A flat water tank in a window robot is moulded open on one long face, so that a wick can be threaded in. Close it permanently once the wick is in place.

The tank is polypropylene. From its rim as datum: the outside measures 111.8 x 28.6 mm with corners of about 4, and the mouth 108.6 x 25.4 mm with corners of 2.3. Two posts inside end 1 mm below the rim. The robot's deck is 1.9 mm above the rim, and the lid must not touch it.

The tank is vented, and the robot drives at every heading, so water stands against any part of the joint, at most 110 mm deep. Electronics lie nearby: it may never drip. Don't take more of the 57 ml than you must. 30,000 a year.

The joint must be tight for good, so I weld it. That settles the material: polypropylene bonds well only to itself. At most 110 mm of water gives 1.1 kPa at the bottom, or about 1.5 N over the whole lid, so strength decides nothing here.

The plate is 111.8 x 28.6 mm and matches the tank's outside. It is 1.6 mm thick, which leaves 0.3 mm under the deck.

A tongue of 108.4 x 25.2 mm reaches 1.5 mm into the mouth, with 0.1 mm of room on each side. It centres the lid while the ultrasonic weld melts, and keeps the melt out of the tank. The tongue is only a wall, 1.2 mm thick; inside it the lid is hollow up to the rim. That saves volume and clears the two posts. The mould needs no slide.

A ridge on the plate's underside starts the weld. Flat on flat, the faces would melt unevenly and the joint could leak. The ridge is pointed and runs all round, 0.5 mm high and 0.6 mm wide at its foot, over the middle of the tank's 1.6 mm rim. It melts away in the weld, and its melt lifts the lid by less than 0.1 mm, so the lid still clears the deck. Polypropylene sets fast and is hard to weld tight, so every tank must be tested for leaks after welding.

CAD program (FreeCAD, mm):

```python
"""Tank lid, placed as in the robot: the tank's rim lies at z = 36.6 with its middle at x = 0, y = 99.4, and +z points out of the tank."""

import math

import FreeCAD as App
import Part
from FreeCAD import Vector

DRAFT = 1
TANK_L = 112
TANK_W = 28.8
TANK_Y = 99.4
TANK_TOP = 36.6
TANK_WALL = 1.8


def within(limits, by):
    return limits[0] + by, limits[1] - by


def outline(xs, ys, z, r):
    """A rectangle with rounded corners at height z."""
    (x0, x1), (y0, y1) = within(xs, r), within(ys, r)
    centres = [(x1, y1), (x0, y1), (x0, y0), (x1, y0)]
    arcs = [
        Part.makeCircle(r, Vector(x, y, z), Vector(0, 0, 1), 90 * i, 90 * (i + 1))
        for i, (x, y) in enumerate(centres)
    ]
    edges = []
    for i, arc in enumerate(arcs):
        start = arcs[i - 1].Vertexes[-1].Point
        edges += [Part.LineSegment(start, arc.Vertexes[0].Point).toShape(), arc]
    return Part.Wire(edges)


def slab(xs, ys, z0, z1, r, draft=DRAFT):
    """A rectangular feature that has these limits at z0 and narrows toward z1."""
    inset = abs(z1 - z0) * math.tan(math.radians(draft))
    return Part.makeLoft([
        outline(xs, ys, z0, r),
        outline(within(xs, inset), within(ys, inset), z1, r - inset),
    ], True, True)


TANK_XS, TANK_YS = (-TANK_L / 2, TANK_L / 2), (TANK_Y - TANK_W / 2, TANK_Y + TANK_W / 2)

lid = slab(within(TANK_XS, 0.1), within(TANK_YS, 0.1), TANK_TOP, TANK_TOP + 1.6, r=3.9)
# The ridge that starts the weld, drawn as moulded: it melts away on the tank's rim
lid = lid.fuse(slab(within(TANK_XS, 0.6), within(TANK_YS, 0.6), TANK_TOP, TANK_TOP - 0.5, draft=30, r=3.4)).removeSplitter()
lid = lid.cut(slab(within(TANK_XS, 0.91), within(TANK_YS, 0.91), TANK_TOP - 0.5, TANK_TOP, draft=30, r=3.09))  # its inner flank; cut before the tongue is added
lid = lid.fuse(slab(within(TANK_XS, TANK_WALL), within(TANK_YS, TANK_WALL), TANK_TOP, TANK_TOP - 1.5, r=2.2)).removeSplitter()  # tongue of the weld
lid = lid.cut(slab(within(TANK_XS, TANK_WALL + 1.2), within(TANK_YS, TANK_WALL + 1.2), TANK_TOP - 1.5, TANK_TOP, r=1))

result = lid.removeSplitter()
Part.show(result)
```
